The last housing of a robot wrist swings ±125° about the neck behind it and holds the tool's reducer; its 210 kg load may sit 515 mm ahead of the tilt axis and 200 aside, and the tilt drive peaks at 3,300 N m. From the wrist centre (y along the tilt axis, x rearward), it mates with the tilt reducer's case at y −88 (pilot 180 mm, 12 M8 on 202), a 95 x 120 x 13 bearing from y 66 with a 90 x 110 x 12 seal from y 52, the tool reducer at x −208 (pilot 148, 12 M8 on 166), and a bearing carrier on a cross axis at x −120 (spigot 60, seat at y 46, six M6 on 78). Two meshing 124 mm gears run in grease at y 90 to 108 on the axes at x 0 and −120, under a flat cover at y 114; the neck's round end is 148 mm across from y −62 to −31 and narrows to 124 from y −8 to 46, the neck's shank behind that is 92 mm high (z ±46) out to x 105 and ends in a 184 mm flange at x 202, and 400 housings are needed a year.

The housing has to grip the neck from both sides, so it is a fork: a round housing for the tilt reducer on one side, a gear room in the other cheek, and a nose for the tool reducer in front. I cast it in ductile iron with the fork in a core, and mill it in three set-ups.

The reducer's own bearings locate the housing sideways. The far bearing must not fight them, so its bore stops at y 65 and leaves its outer ring 1 mm of float.

At peak torque each M8 of the tilt reducer sees 3,300 / (12 x 0.101) = 2.7 kN, below the 4 kN or so that a class 12.9 screw holds by friction.

The gear room is cored 130 mm across on each axis, 3 mm clear of the teeth. A bridge joins the cheeks behind the nose. It meets the neck 3° past each end of the range, so it is also the hard stop.

CAD program (FreeCAD, mm):

```python
"""Tilting housing."""

import math
import FreeCAD as App
import Part
from FreeCAD import Vector

X, Y, Z = Vector(1, 0, 0), Vector(0, 1, 0), Vector(0, 0, 1)
STOCK = 4
LEAD_IN = 0.8
PITCH = {3: 0.5, 4: 0.7, 5: 0.8, 6: 1, 8: 1.25, 10: 1.5}
GAUGE_HOLE = (6, 10)  # a reamed hole on each side of every joint: a pin gauge that enters both sets the axis to zero
# hollow cycloidal reducer D226, 59:1, 1400 N m; screws are (count, circle)
WRIST_REDUCER = {"d": 226, "pilot": 180, "flange": (26, 54), "case": (12, 202)}
# cycloidal reducer D184, 59:1, 750 N m
J6_REDUCER = {"d": 184, "pilot": 148, "length": 62, "flange": (3, 35), "case": (12, 166)}
BEARINGS = {"6819": (95, 120, 13)}
FORK_SEAL = (90, 110, 12)
SPUR_MODULE = 2
J5_FACE = -62
J6_FACE = -243
KNUCKLE_R = 74
KNUCKLE_SIDE = 46
ROUND_D = 250
ROUND_INNER = -66
NOSE_D, CHEEK_HALF, FAR_INNER, FAR_FLOOR, FAR_RIM = 210, 74, 49, 78, 114
NOSE_FACE, NOSE_BACK = J6_FACE + J6_REDUCER["flange"][1], J6_FACE + J6_REDUCER["length"]
NOSE_STEP, NOSE_PAD = (-150, -94, -10), (-186, -110, -112)
CROSS_OFFSET = 120
CROSS_TEETH = 60
CARTRIDGE_D, CARTRIDGE_SCREWS, FORK_SEAL_Y, FORK_BEARING_Y = 60, (6, 78), 52, 66
FORK_BORE_FLOOR = FORK_BEARING_Y - 1  # the reducer locates the tilting housing, so the fork bearing's outer ring floats


def frame(origin, way):
    """A placement at origin whose z faces along way."""
    across = Y if abs(way.x) > 0.9 else X
    return App.Placement(Vector(origin), App.Rotation(across, way.cross(across), way, "ZXY"))


def offset(plane, distance):
    """The placement moved along its own z."""
    return plane * App.Placement(Z * distance, App.Rotation())


def side(y):
    """The x-z plane at y; it faces -y."""
    return frame((0, y, 0), -Y)


def bolt_ring(plane, bolts):
    """Evenly spaced points on a circle, the first one half a pitch from the plane's x."""
    count, circle = bolts
    turns = [2 * math.pi * (k + 0.5) / count for k in range(count)]
    return [plane.multVec(Vector(circle / 2 * math.cos(t), circle / 2 * math.sin(t), 0)) for t in turns]


def outline(points, grow=0):
    """A face through (x, y) or (x, y, corner radius); a convex one can grow on all sides."""
    if sum(a[0] * b[1] - a[1] * b[0] for a, b in zip(points, points[1:] + points[:1])) < 0:
        points = points[::-1]
    flat, turns = [Vector(p[0], p[1], 0) for p in points], []
    for k, p in enumerate(flat):
        back, ahead = (flat[k - 1] - p).normalize(), (flat[(k + 1) % len(flat)] - p).normalize()
        radius, half = points[k][2] if len(points[k]) > 2 else 0, back.getAngle(ahead) / 2
        if grow:
            p = p - (back + ahead).normalize() * (grow / math.sin(half))
            radius = radius + grow if radius else 0
        if radius:
            run = radius / math.tan(half)
            middle = p + (back + ahead).normalize() * (radius / math.sin(half) - radius)
            turns.append((p + back * run, middle, p + ahead * run))
        else:
            turns.append((p,))
    edges = []
    for turn, following in zip(turns, turns[1:] + turns[:1]):
        if len(turn) > 1:
            edges.append(Part.Arc(*turn).toShape())
        edges.append(Part.LineSegment(turn[-1], following[0]).toShape())
    return Part.Face(Part.Wire(edges))


def rounded(width, height, radius, x=0, y=0):
    return outline([(x + i * width / 2, y + j * height / 2, radius) for i, j in ((-1, -1), (1, -1), (1, 1), (-1, 1))])


def prism(plane, face, height, edge=0):
    """The face raised from the plane, and its far edge rounded."""
    solid = face.extrude(Z * height)
    if edge:
        far = [e for e in solid.Edges if all(abs(v.Z - height) < 1e-6 for v in e.Vertexes)]
        solid = solid.makeFillet(edge, far)
    return solid.transformed(plane.toMatrix())


def flared(plane, points, height, draft):
    """The outline raised from the plane, widening by the draft angle."""
    near = outline(points).OuterWire
    far = outline(points, height * math.tan(math.radians(draft))).OuterWire.translated(Z * height)
    return Part.makeLoft([near, far], True, True).transformed(plane.toMatrix())


def spun(plane, points):
    """(r, z) or (r, z, corner radius) revolved about the plane's z."""
    profile = outline(points).rotated(Vector(0, 0, 0), X, 90)
    return profile.revolve(Vector(0, 0, 0), Z, 360).transformed(plane.toMatrix())


def rod(plane, d, start, end):
    return Part.makeCylinder(d / 2, end - start).transformed(offset(plane, start).toMatrix())


def fused(shapes):
    body = shapes[0]
    for shape in shapes[1:]:
        body = body.fuse(shape).removeSplitter()
    return body


def facing(points, way, d, stock=STOCK + 1):
    """A round or rounded (width, height) seat, cut down through its stock."""
    if isinstance(d, tuple):
        return [prism(frame(p, way), rounded(*d, 11), stock) for p in points]
    return [rod(frame(p, way), d, 0, stock) for p in points]


def boring(points, way, d, depth, fit=False):
    r = d / 2
    mouth = [(r + LEAD_IN, 1), (r + LEAD_IN, 0), (r, -LEAD_IN)] if fit else [(r, 1)]
    return [spun(frame(p, way), [(0, 1), *mouth, (r, -depth), (0, -depth)]) for p in points]


def holes(points, way, d, depth):
    return [spun(frame(p, way), [(0, 1), (d / 2, 1), (d / 2, -depth), (0, -depth - point_length(d))]) for p in points]


def stepped(points, way, d, depth, core, drilled):
    """A hole of d to its depth, with its core drilled deeper."""
    profile = [(0, 1), (d / 2, 1), (d / 2, -depth), (core / 2, -depth), (core / 2, -drilled), (0, -drilled - point_length(core))]
    return [spun(frame(p, way), profile) for p in points]


def taps(points, way, m, depth):
    return stepped(points, way, m, depth, tap_drill(m), depth + 3 * PITCH[m])


def reams(points, way, d, depth):
    return stepped(points, way, d, depth, round(d - 0.2, 1), depth + 0.5)


def gauge_hole(point, way):
    return reams([Vector(point)], way, *GAUGE_HOLE)


def sliding_bore(bearing):
    """H7, for an outer ring that goes in where no tool can press it."""
    return BEARINGS[bearing][1]


def tap_drill(m):
    return round(m - PITCH[m] + 0.01, 1)


def point_length(d):
    return d / 2 / math.tan(math.radians(59))


def tip_d(module, teeth):
    return module * (teeth + 2)


J5_PLANE = frame((0, J5_FACE, 0), -Y)
ALONG, ACROSS, CROSS_B = frame((0, 0, 0), X), frame((0, 0, 0), Y), frame((-CROSS_OFFSET, 0, 0), Y)
ROUND_RIM = J5_FACE - WRIST_REDUCER["flange"][1] + 0.5
GEAR_COVER_PLAN = (CROSS_OFFSET + 2 * CHEEK_HALF - 4, 2 * CHEEK_HALF, 45)
GEAR_COVER_SCREWS = [(x, s * z) for x, z in ((CROSS_OFFSET / 2 + 53, 55), (0, 62), (-CROSS_OFFSET / 2 - 53, 55)) for s in (-1, 1)]
GEAR_COVER_PLANE = frame((-CROSS_OFFSET / 2, FAR_RIM, 0), Y)
NOSE_OUTLET = Vector(NOSE_BACK + 2, 0, -NOSE_D / 2)


def tilting_body():
    nose, r = NOSE_FACE - STOCK, NOSE_D / 2
    house = spun(ACROSS, [(0, ROUND_RIM - STOCK), (ROUND_D / 2, ROUND_RIM - STOCK), (ROUND_D / 2, ROUND_INNER, 5), (0, ROUND_INNER)])
    neck = spun(ALONG, [(0, nose), (J6_REDUCER["d"] / 2 + 1, nose), (r, NOSE_BACK - 6, 20), (r, NOSE_BACK + 12, 8), (56, -128, 12), (40, -100), (0, -100)])
    # the near cheek runs on from the round housing to the nose; a bridge joins it to the far cheek,
    # and is the hard stop of J5: it meets the neck 3 degrees past each end of the range
    cheek = prism(side(ROUND_INNER - 1), outline([(-40, -r - 6), (-40, r + 6), (NOSE_BACK - 2, r - 1), (NOSE_BACK - 2, 1 - r)]), 34, 12)
    cheek = cheek.common(spun(ALONG, [(0, NOSE_BACK + 2), (r - 2, NOSE_BACK + 2), (r + 18, NOSE_BACK + 32, 60), (r + 55, -90), (r + 55, 0), (0, 0)]))
    bridge = prism(side(ROUND_INNER - 10), outline([(-60, -2), (-60, 2), (-100, 53, 12), (-150, 64), (-150, -64), (-100, -53, 12)]), ROUND_INNER - 20 - FAR_INNER)
    far_cheek = prism(offset(GEAR_COVER_PLANE, STOCK), rounded(*GEAR_COVER_PLAN), FAR_INNER - FAR_RIM - STOCK, 5)
    # a boss round the cartridge's flange
    boss = spun(CROSS_B, [(0, KNUCKLE_SIDE - 12), (50, KNUCKLE_SIDE - 12), (57, KNUCKLE_SIDE - 3), (57, FAR_INNER + 6), (0, FAR_INNER + 6)])
    # a pad under the near cheek, and a step in the nose above it
    (front, rear, under), (back, floor, top) = NOSE_PAD, NOSE_STEP
    pad = prism(side(ROUND_INNER + 2), rounded(rear - front, 50, 8, (front + rear) / 2, under + 25), 26, 4)
    step = flared(side(floor), [(nose - 5, top), (back - 6, top, 10), (back + 12, -90), (nose - 5, -90)], 20, 10)
    knuckle_room = spun(ACROSS, [(0, ROUND_INNER), (KNUCKLE_R + 4, ROUND_INNER), (KNUCKLE_R + 4, -28), (KNUCKLE_R - 8, -5), (KNUCKLE_R - 8, FAR_INNER), (0, FAR_INNER)])
    body = fused([house, neck, cheek, bridge, far_cheek, boss, pad])
    return body.cut(step).removeSplitter().cut(knuckle_room).removeSplitter()


def tilting_room():
    nose_room = spun(ALONG, [(0, NOSE_FACE), (68, NOSE_FACE), (68, NOSE_BACK + 9, 8), (28, -133), (0, -133)])
    return fused([
        rod(J5_PLANE, WRIST_REDUCER["pilot"] - 2 * STOCK, 3, 40),
        rod(J5_PLANE, WRIST_REDUCER["d"] - 2 * STOCK, WRIST_REDUCER["flange"][0] + STOCK, 75),
        rod(ACROSS, tip_d(SPUR_MODULE, CROSS_TEETH) + 6, FAR_FLOOR + 2, FAR_RIM + 20),
        rod(CROSS_B, tip_d(SPUR_MODULE, CROSS_TEETH) + 6, FAR_FLOOR + 2, FAR_RIM + 20),
        rod(ACROSS, FORK_SEAL[0] - STOCK, FAR_INNER - 1, FAR_RIM),
        rod(ACROSS, FORK_SEAL[1] - 2 * STOCK, FORK_SEAL_Y + STOCK, FAR_RIM),
        rod(CROSS_B, CARTRIDGE_D - 2 * STOCK, 0, FAR_RIM),
        rod(CROSS_B, CARTRIDGE_D + 3, -56, 12),
        rod(frame((-143, 0, 0), Y), 52, -80, 0),
        rod(ALONG, J6_REDUCER["pilot"] - 2 * STOCK, NOSE_FACE - 20, NOSE_BACK - 1),
        rod(ALONG, 62, NOSE_FACE, 8 - CROSS_OFFSET),
        nose_room.cut(rod(CROSS_B, 100, 16, FAR_RIM)).cut(rod(CROSS_B, 170, 40, FAR_RIM)),
    ])


def tilting_cuts():
    rim, shoulder, nose = Vector(0, ROUND_RIM, 0), offset(J5_PLANE, WRIST_REDUCER["flange"][0]), offset(ALONG, NOSE_FACE)
    seat = offset(CROSS_B, KNUCKLE_SIDE)
    case_screws = bolt_ring(shoulder, WRIST_REDUCER["case"])
    return [
        # round cover rim
        facing([rim], -Y, ROUND_D + 2),
        # J5 flange room
        boring([rim], -Y, WRIST_REDUCER["d"] + 2, shoulder.Base.y - ROUND_RIM),
        # J5 pilot
        boring([shoulder.Base], -Y, WRIST_REDUCER["pilot"], ROUND_INNER - shoulder.Base.y + 2, fit=True),
        # gear cover rim
        facing([GEAR_COVER_PLANE.Base], Y, (GEAR_COVER_PLAN[0] + 2, GEAR_COVER_PLAN[1] + 2)),
        # gear room floor
        facing([offset(p, FAR_FLOOR).Base for p in (ACROSS, CROSS_B)], Y, tip_d(SPUR_MODULE, CROSS_TEETH) + 4, 3),
        # fork bearing
        boring([Y * FAR_FLOOR], Y, sliding_bore("6819"), FAR_FLOOR - FORK_BORE_FLOOR, fit=True),
        # fork seal
        boring([Y * FORK_BORE_FLOOR], Y, FORK_SEAL[1], FORK_BORE_FLOOR - FORK_SEAL_Y, fit=True),
        # cartridge way
        boring([Y * FORK_SEAL_Y], Y, FORK_SEAL[0] + 4, FORK_SEAL_Y - FAR_INNER + 0.5),
        # cartridge flange room
        boring([offset(CROSS_B, FAR_FLOOR).Base], Y, 96, FAR_FLOOR - KNUCKLE_SIDE),
        # cartridge bore
        boring([seat.Base], Y, CARTRIDGE_D, 36, fit=True),
        # J6 reducer seat
        facing([nose.Base], -X, NOSE_D + 2),
        # J6 pilot
        boring([nose.Base], -X, J6_REDUCER["pilot"], NOSE_BACK - NOSE_FACE + 3, fit=True),
        # J5 case screws, blind
        taps([p for p in case_screws if p.x < 0], -Y, 8, 15),
        # J5 case screws, through
        taps([p for p in case_screws if p.x > 0], -Y, 8, 25),
        # gear cover
        taps([GEAR_COVER_PLANE.multVec(Vector(x, z, 0)) for x, z in GEAR_COVER_SCREWS], Y, 5, 12),
        # cartridge screws
        taps(bolt_ring(seat, CARTRIDGE_SCREWS), Y, 6, 14),
        # grease outlet
        taps([NOSE_OUTLET], -Z, 8, 11),
        holes([NOSE_OUTLET], -Z, tap_drill(8), (NOSE_D - J6_REDUCER["pilot"]) / 2 + 1),
        # J6 case screws
        taps(bolt_ring(nose, J6_REDUCER["case"]), -X, 8, 15),
        # zero gauge
        gauge_hole((0, ROUND_INNER - 14, ROUND_D / 2), Z),
        gauge_hole((NOSE_BACK + 2, 0, NOSE_D / 2), Z),
    ]


def make_tilting_housing():
    part = tilting_body().cut(tilting_room()).removeSplitter()
    for chips in tilting_cuts():
        part = part.cut(chips)
    return part


result = make_tilting_housing()
Part.show(result)
```
